Filtered nitrogen returns to a printer's chamber through an upright steel pipe, 32 mm across, whose top stands 8 mm deep in a 32.2 mm hole in the underside of the chamber's steel deck, and the joint between them must be closed to the room at 20 mbar. In assembly the deck, with this part already on it, is lowered 45 mm over the standing pipe; later the deck warms by about 80 K and creeps some 0.2 mm sideways, and the pipe may end up a little lower. The underside is flat and free for 40 mm round the hole's axis, and we need 300 a year.

The seal has to grip the pipe and not its end, since the pipe's height isn't certain. A thin, flat lip under the deck does that, with a hole smaller than the pipe.

Its hole is 28 mm, so the 32 mm pipe stretches it by 14%. The rubber closes on the pipe at any height and follows when the deck creeps sideways. A stiff ring would have to leave a gap for that movement.

The lip is a silicone ring 2 mm thick. It is bonded under a second one, 6 mm thick with a 40 mm hole, which holds it off the deck. Both are 52 mm across. This leaves a band 6 mm wide to bond to the deck, so the seal stays in place while the deck is lowered over the pipe. Together they are 8 mm thick.

A single thick ring with the 28 mm hole, bonded straight to the deck, can't be fitted. The pipe's square end meets the 2 mm of rubber that overhangs the hole and pushes it up into the deck, where only 0.1 mm is free round the pipe, so the rubber jams or is cut off. The thin lip turns up round the pipe instead, with 4 mm of room beside it. Its free part is 6 mm wide and the room above it 6 mm high, so even upright it doesn't reach into the deck's hole.

Silicone stays elastic at the deck's temperature of about 100 °C. Both rings are flat with straight edges, so they're cut from sheet on steel-rule dies, cheap tools for 300 a year, and bonded together with silicone adhesive.

The model, in build123d:

```python
"""Return gasket, drawn where it sits in the printer: the hole's axis is at x = 450, y = 632, and the deck's underside at z = 1032."""

from build123d import *

DECK_Z = 1032
BELT_Y = 632
ADD = Mode.ADD
CUT = Mode.SUBTRACT
EAST = (1, 0, 0)
REAR = (0, 1, 0)
UP = (0, 0, 1)
AXES = {"x": EAST, "y": REAR, "z": UP}


def across(axis, at):
    """The sketch plane square to an axis. Its coordinates are (y, z), (x, z) or (x, y)."""
    return {"x": Plane.YZ.offset(at), "y": Plane.XZ.offset(-at), "z": Plane.XY.offset(at)}[axis]


def rounds(axis, start, end, d, spots=((0, 0),), mode=ADD):
    with BuildSketch(across(axis, start)) as s:
        with Locations(*spots):
            Circle(d / 2)
    extrude(s.sketch, amount=end - start, dir=AXES[axis], mode=mode)


def bores(axis, start, end, d, spots=((0, 0),)):
    rounds(axis, start, end, d, spots, CUT)


RETURN_X = 450
DUCT_D = 32

with BuildPart() as p:
    # Two rings bonded together: a lip of 2 that grips the pipe, under a ring of 6 that gives it room to turn up
    rounds("z", DECK_Z - 8, DECK_Z, 52, [(RETURN_X, BELT_Y)])
    bores("z", DECK_Z - 8, DECK_Z, DUCT_D - 4, [(RETURN_X, BELT_Y)])
    bores("z", DECK_Z - 6, DECK_Z, DUCT_D + 8, [(RETURN_X, BELT_Y)])

result = p.part
```
